- Lower floor of a round indoor tray robot, 95 kg laden; 2,000 a year.
- Datum: robot axis, +y forward, mm. A cover of 247 inner radius surrounds it.
- Below: front castors at (±84, 161), M6 on 48 × 48; bumper's steel backing at radius 240, with its lead entering in front.
- Above: rocker pivots, M6 at (±143, −100 ± 22), up to 300 N each; buffers, M6 at (±143, −57); four deck supports on M6 screws at (±104, ±116).
- Passing through: battery case 168 × 198, central, M5 at 194 × 150 and 194 × 70; wheels Ø165 × 45 at x = ±190, axle at plate level, removed sideways; rocker arms 28 wide at x = ±143; rear castor mounts 60 square at (±90, −160), which rock, each with a wing under its rocker arm, out to x = ±157 between y = −140 and −184; motor leads Ø6, from the axles' inner ends at x = ±127, curving up and in to x = ±107 above the plate.
- M4 units: loudspeakers at (±27, −146), on 42 × 42; fuse at (−95, −208) and (−41, −208); sensor bracket on 88 × 36, centred at (0, 184).
- Rear bracket leans at y = −238, with a key switch 34 deep.
- Wet-mopped floors.

The plate carries most of the running gear's load, yet much of its area must be open. A flat 6 mm S235 blank does this without folds or ribs. Six millimetres gives M6 six pitches of thread, so the castors, pivots and buffers need no nuts.

It is laser-cut, then drilled and tapped in a jig. Powder coat follows once the bumper's backing is welded on, so that the welds are covered too; the threads are plugged for it.

The radius of 243 leaves 4 mm to the cover. The wheel bays are open at the rim, so a wheel slides out sideways; they clear the tyre by 7 mm at its inner face and 5.5 mm at each end. The battery opening is 172 × 202, or 2 mm clear all round. The rear castor bays leave 3 mm inboard of the mount, and 4 to 5 mm before and behind it, for its rocking. A flat at y = −238 supports the rear bracket, and a notch there takes the key switch. A second notch in front lets the bumper's lead be laid in.

The part in FreeCAD (millimetres):

```python
"""Base plate."""

import FreeCAD as App
import Part
from FreeCAD import Vector

SIDES = (1, -1)
FAR = 700  # reach of a trimming cut
CLEAR = {3: 3.4, 4: 4.5, 5: 5.5, 6: 6.6}  # ISO 273 clearance holes
PANEL_Y = 252
BLOCK_T = 11.5
SWITCH_W = 36
SWITCH_L = 34
LEAD_SLOT = (16, 9)
LEAD_NOTCH_Y = 222
PLATE_R = 243
PLATE_T = 6
BRACKET_T = 2.5
POSTS = [(side * 104, end * 116) for side in SIDES for end in SIDES]
FRONT_CASTOR, REAR_CASTOR = (84, 161), (90, -160)  # as far out as they can swivel inside the cover
CASTORS = [(side * x, y) for side in SIDES for x, y in (FRONT_CASTOR, REAR_CASTOR)]
PORT_Y = PANEL_Y - BLOCK_T - BRACKET_T
WHEEL_D, WHEEL_W, TRACK = 165, 45, 380
BOX_W = 168
BOX_L = 198
BOX_SCREWS = (194, 150)
LID_SCREWS = (194, 70)
SPEAKER, SPEAKER_SCREWS, SPEAKER_X, SPEAKER_Y = 52, 42, 27, -146
FUSE_AT = (-68, -208)
FUSE_SCREWS = 54
SHELF_Y = 188
SHELF_SCREWS = (88, 36)
LEAD_NOTCH_X = 104  # the motor lead sinks into the base plate at full droop
ARM_X = 143
ARM_W = 28
ARM_L = 100
WING_FRONT = 40
WING_GAP = 5
CLEVIS_SCREWS = 44
BUFFER_ARM = 43
CASTOR_PLATE = 60
CASTOR_HOLES = 48
CUT_Z, CUT_H = -1, PLATE_T + 2  # the cutters stand out on both faces of the plate


def grid(width, depth):
    return [(a * width / 2, b * depth / 2) for a in SIDES for b in SIDES]


def holes(d, places):
    return [Part.makeCylinder(d / 2, CUT_H, Vector(x, y, CUT_Z)) for x, y in places]


def around(centres, width, depth):
    return [(x + a, y + b) for x, y in centres for a, b in grid(width, depth)]


def round_corners(prism, radius):
    return prism.makeFillet(radius, [e for e in prism.Edges if e.BoundBox.ZLength > CUT_H / 2])


def pocket(width, length, radius, x, y):
    box = Part.makeBox(width, length, CUT_H, Vector(x - width / 2, y - length / 2, CUT_Z))
    return round_corners(box, radius)


def slot(length, width, x, y):
    r = width / 2
    a = length / 2 - r
    right_top, right_low = Vector(x + a, y + r, CUT_Z), Vector(x + a, y - r, CUT_Z)
    left_top, left_low = Vector(x - a, y + r, CUT_Z), Vector(x - a, y - r, CUT_Z)
    outline = Part.Wire([
        Part.LineSegment(left_low, right_low).toShape(),
        Part.Arc(right_low, Vector(x + a + r, y, CUT_Z), right_top).toShape(),
        Part.LineSegment(right_top, left_top).toShape(),
        Part.Arc(left_top, Vector(x - a - r, y, CUT_Z), left_low).toShape(),
    ])
    return Part.Face(outline).extrude(Vector(0, 0, CUT_H))


CASTOR_SCREWS = around(CASTORS, CASTOR_HOLES, CASTOR_HOLES)
LOW_CLEVIS_SCREWS = [(side * ARM_X, end * CLEVIS_SCREWS / 2 - ARM_L) for side in SIDES for end in SIDES]
BUFFERS = [(side * ARM_X, BUFFER_ARM - ARM_L) for side in SIDES]
SPEAKERS = [(side * SPEAKER_X, SPEAKER_Y) for side in SIDES]
SPEAKER_HOLES = around(SPEAKERS, SPEAKER_SCREWS, SPEAKER_SCREWS)
FUSE_HOLES = [(FUSE_AT[0] + side * FUSE_SCREWS / 2, FUSE_AT[1]) for side in SIDES]
SHELF_HOLES = around([(0, SHELF_Y - 4)], *SHELF_SCREWS)
PLATE_THREADS = {6: [(x, y) for x, y in CASTOR_SCREWS if y > 0] + LOW_CLEVIS_SCREWS + BUFFERS, 5: grid(*BOX_SCREWS) + grid(*LID_SCREWS),
                 4: FUSE_HOLES + SHELF_HOLES + SPEAKER_HOLES}

(x, y), reach, wing_y = REAR_CASTOR, CASTOR_PLATE / 2 + WING_GAP - 2, WING_GAP - WING_FRONT - ARM_L
# the rear castor rocks in it
corners = [(x - reach, y - reach - 2), (FAR, y - reach - 2), (FAR, wing_y), (x + reach, wing_y), (x + reach, y + reach + 1), (x - reach, y + reach + 1)]
outline = Part.makePolygon([Vector(a, b, CUT_Z) for a, b in corners + corners[:1]])
rocker_bay = round_corners(Part.Face(outline).extrude(Vector(0, 0, CUT_H)), 3)

cuts = [pocket(BOX_W + 4, BOX_L + 4, 3, 0, 0)]
for side in SIDES:
    # open to the sides, so that the wheels slide out
    cuts.append(pocket(2 * WHEEL_W + 14, WHEEL_D + 11, 12, side * (TRACK + WHEEL_W) / 2, 0))
    cuts.append(slot(2 * (ARM_X - LEAD_NOTCH_X), 20, side * ARM_X, 0))
    cuts.append(pocket(ARM_W + 18, 102, 5, side * (ARM_X + 4), 9))
cuts += [rocker_bay, rocker_bay.mirror(Vector(0, 0, 0), Vector(1, 0, 0))]
# the rear bracket leans on this flat, and the key switch lies in the notch
cuts.append(Part.makeBox(PLATE_R, 10, CUT_H, Vector(-PLATE_R / 2, -PORT_Y - 10, CUT_Z)))
cuts.append(pocket(SWITCH_W + 2, 2 * SWITCH_L + 12, 4, 0, -PORT_Y))
# the bumper's lead is laid in from the front
cuts.append(pocket(LEAD_SLOT[0], 2 * (PLATE_R - LEAD_NOTCH_Y), 5, 0, PLATE_R))
cuts += holes(SPEAKER - 10, SPEAKERS)
cuts += holes(CLEAR[6], POSTS)
for size, places in PLATE_THREADS.items():
    cuts += holes(size, places)

plate = Part.makeCylinder(PLATE_R, PLATE_T)
result = plate.cut(cuts).removeSplitter()
Part.show(result)
```
